- Purpose: shield the three motor leads where they enter a drone's arm, and stay put under rotor vibration.
- The arm is a 30 mm square aluminium tube with 4 mm corner radii. One side face has a slot, 14 mm along the arm and 12 high, lined with rubber edging that stands 0.5 proud.
- Measured along the arm from the slot's centre, the motor controller ends at -9 mm and the motor's mount begins at +10 mm. The piece has to live between them.
- The leads are 2.6 mm thick, stacked 2.7 apart. They leave the controller 4 mm outside the tube's face and bend into the slot.
- It goes on over the open end of the tube before the mount, which then stays on for good. It mustn't mark the tube.
- Outdoor use. No load beyond its own grip. Quantity: 480 a year.

A ring with a hood on one side and clamp ears on the other is awkward to machine but simple to print, so it is sintered in PA12.

The ring is 17 mm long, which fits the 19 mm between controller and mount. Its bore is the tube's own 30 mm square. A 2.5 mm slit on the side away from the leads lets it slip on, and one M3 bolt through two ears then pinches it tight. The bolt sits 21 mm from the tube's middle, outside the ring, so the tube needs no hole.

Over the slot the ring swells into a hood, 7 mm deep and 16 high inside. The leads run 4 mm off the face and stack 8 mm high, so they pass with room to bend. The hood is open at both ends. Walls are 2.4 mm around the tube.

The slot sets the ring's length. A 12 mm ring can't cover a 14 mm slot anywhere, and from -3 to +9 mm it would leave the leads' first 6 mm and 4 mm of the slot bare. At 17 mm the ring sits from -8 to +9 mm; that covers the whole slot and leaves 1 mm to the controller, where the leads are bare, and 1 mm to the mount.

The model, in CadQuery:

```python
"""Arm collar. The origin is on the tube's axis, at the middle of the ring's length, which sits 0.5 mm from the slot's centre toward the mount. x runs along the arm toward the mount, and the hood is at -y."""

import cadquery as cq

M3_CLEAR = 3.4
TUBE = 30
TUBE_CORNER = 4
LEAD_SLOT = (14, 12)
PINCH_W = 14
SLIT = 2.5  # the gap between the ears before the bolt is tightened
COLLAR_L = 17  # covers the whole slot, and leaves 1 mm to the controller and to the mount
COLLAR_WALL = 2.4
COLLAR_HOOD = 7
COLLAR_EAR = 8
COLLAR_BOLT_Y = TUBE / 2 + COLLAR_WALL + COLLAR_EAR / 2 - 0.4


def rounded_bar(width, height, radius, y=0):
    return (
        cq.Workplane("XY")
        .box(COLLAR_L, width, height)
        .edges("|X")
        .fillet(radius)
        .translate((0, y, 0))
    )


outside = TUBE + 2 * COLLAR_WALL
# the hood over the motor's leads
hood = rounded_bar(2 * (COLLAR_HOOD + COLLAR_WALL), LEAD_SLOT[1] + 4 * COLLAR_WALL, 3, y=-TUBE / 2)
ears = rounded_bar(2 * COLLAR_EAR, PINCH_W, 1, y=outside / 2)
slit = cq.Workplane("XY").box(COLLAR_L, TUBE, SLIT, centered=(True, False, True))
bolt = (
    cq.Workplane("XY")
    .center(0, COLLAR_BOLT_Y)
    .circle(M3_CLEAR / 2)
    .extrude(PINCH_W / 2, both=True)
)

collar = (
    rounded_bar(outside, outside, TUBE_CORNER)
    .union(hood)
    .union(ears)
    .cut(rounded_bar(TUBE, TUBE, TUBE_CORNER))
    .cut(rounded_bar(2 * COLLAR_HOOD, LEAD_SLOT[1] + 4, 2, y=-TUBE / 2))
    .cut(slit)
    .cut(bolt)
)

result = collar
```
